- A mobile robot's equipment deck stands above its chassis plate on a ring of low walls. This part closes the ring at the front, and again at the rear.
- Datum: the chassis plate's top, at the middle of the wall's outer face.
- Deck: a flat 6 mm plate, underside 47 mm up. It is screwed down at the side walls only, and rests here.
- Side walls: 3 mm steel. Their corners turn in at 45 degrees and end 160 mm either side of the middle, flush with the outer face.
- A 5 mm cable passes through the middle, 17 mm up, in a grommet for a 12 mm hole and a 3 mm panel.
- Load: 400 N down from the deck, knocks included.
- The chassis is welded and coated as one piece.
- Quantity: 800 a year.

Since the neighbours are welded steel, this is 3 mm S235 as well, laser-cut with one fold. The grommet wants that thickness too.

The wall is 47 mm high. Its top edge turns inward to a flange that reaches 28 mm from the outer face, so the deck rests on a flat surface and not on a cut edge. With all 400 N at the flange's tip, the bend sees 400 x 26.5 / 426 = 25 MPa.

The wall is 314 mm long and so ends 3 mm short of each corner at the outer face, which leaves a gap for the weld. The flange is 284 mm long and stops 15 mm before either end. It has no holes, because the deck's screws are elsewhere. The only hole is the 12 mm one for the cable, cut with the outline. Powder coating comes after welding, together with the chassis.

The part in CadQuery (millimetres):

```python
"""Waist end."""

import math

import cadquery as cq

SHEET = 3  # folded chassis and frame pieces; the inside radius equals the thickness
CASTOR_H = 155
CHASSIS_T = 6
CHASSIS_TOP = CASTOR_H + CHASSIS_T
WAIST_X = 200
WAIST_CORNER = 40
WAIST_H = 47
WAIST_FLANGE = 28
LIGHT_CABLE_Z = 178
SMALL_GROMMET = (12, 8, 14)


def flange(width, t=SHEET):
    """A bend and its straight leg, from the top of the wall."""
    x, z = -2 * t, WAIST_H - 2 * t  # centre of the bend
    c = math.sqrt(0.5)
    return (
        cq.Workplane("XZ")
        .moveTo(0, z)
        .threePointArc((x + 2 * t * c, z + 2 * t * c), (x, WAIST_H))
        .lineTo(-WAIST_FLANGE, WAIST_H)
        .lineTo(-WAIST_FLANGE, WAIST_H - t)
        .lineTo(x, WAIST_H - t)
        .threePointArc((x + t * c, z + t * c), (-t, z))
        .close()
        .extrude(width / 2, both=True)
    )


def waist_wall(length, flange_length):
    """An upright with its outer face on x = 0, and a flange that carries the deck."""
    wall = cq.Workplane("XY").box(SHEET, length, WAIST_H - 2 * SHEET, centered=(False, True, False))
    wall = wall.translate((-SHEET, 0, 0)).union(flange(flange_length))
    grommet = (
        cq.Workplane("YZ")
        .center(0, LIGHT_CABLE_Z - CHASSIS_TOP)
        .circle(SMALL_GROMMET[0] / 2)
        .extrude(-SHEET)
    )
    return wall.cut(grommet)


length = 2 * (WAIST_X - WAIST_CORNER - SHEET)

result = waist_wall(length, length - 30)
```
